- Keeps a sliding link in its channel on the iris bracket of a microscope illuminator, and closes the bracket's front.
- Datum: the light axis, y up.
- Bracket: 60 mm wide, from y = -23.5, where it stands on the body, to y = 35. M3 threads, 6 mm deep, at (±25, -18) and (±25, 31.5).
- Link: slides 12 mm sideways and lies 0.1 mm below the bracket's front face. It must stay free.
- Light: a beam 13 mm across, whose centre can be shifted by 1.2 mm each way.
- A finger moves the link with up to 5 N, along its channel; hardly any force acts on the cover.
- No bright surfaces near the beam. Two per product, 1,000 a year.

With almost no load, a flat sheet is enough. I laser cut it from 1 mm 5052-H32 aluminium and anodise it black. It needs no bends and no second operation on a mill.

The sheet lies flat on the bracket, so the 0.1 mm of play above the link is set by the bracket's channel and not by this part.

The window is 17 mm across. The beam needs 13 + 2 x 1.2 = 15.4 mm at its furthest shift, which leaves 0.8 mm all round.

The lower edge stops 1 mm above the bracket's foot. The bracket then stands on its own milled face, and the sheet cannot lift it. The upper edge ends at y = 36, and the corners have a 2 mm radius.

Four 3.4 mm holes leave the M3 screws some play, since nothing depends on the sheet's exact position.

CAD program (FreeCAD, mm):

```python
"""Link cover."""

import FreeCAD as App
import Part
from FreeCAD import Vector

AXIS_Z = 33.5  # height of the lamp axis
PAD_Z = 10
SHEET = 1
LINK_WINDOW = 17
BRACKET_HALF = 30
BRACKET_TOP = 35
LINK_SCREWS = [(x, y) for x in (-25, 25) for y in (-18, 31.5)]
CLEARANCE = {2: 2.4, 2.5: 2.9, 3: 3.4, 4: 4.5, 5: 5.5}

y0 = PAD_Z - AXIS_Z + 1
y1 = BRACKET_TOP + 1

plate = Part.makeBox(2 * BRACKET_HALF, y1 - y0, SHEET, Vector(-BRACKET_HALF, y0, 0))
corners = [e for e in plate.Edges if e.BoundBox.XLength < 0.01 and e.BoundBox.YLength < 0.01]
plate = plate.makeFillet(2, corners)

holes = [Part.makeCylinder(LINK_WINDOW / 2, SHEET + 2, Vector(0, 0, -1))]
for x, y in LINK_SCREWS:
    holes.append(Part.makeCylinder(CLEARANCE[3] / 2, SHEET + 2, Vector(x, y, -1)))

result = plate.cut(holes)
Part.show(result)
```
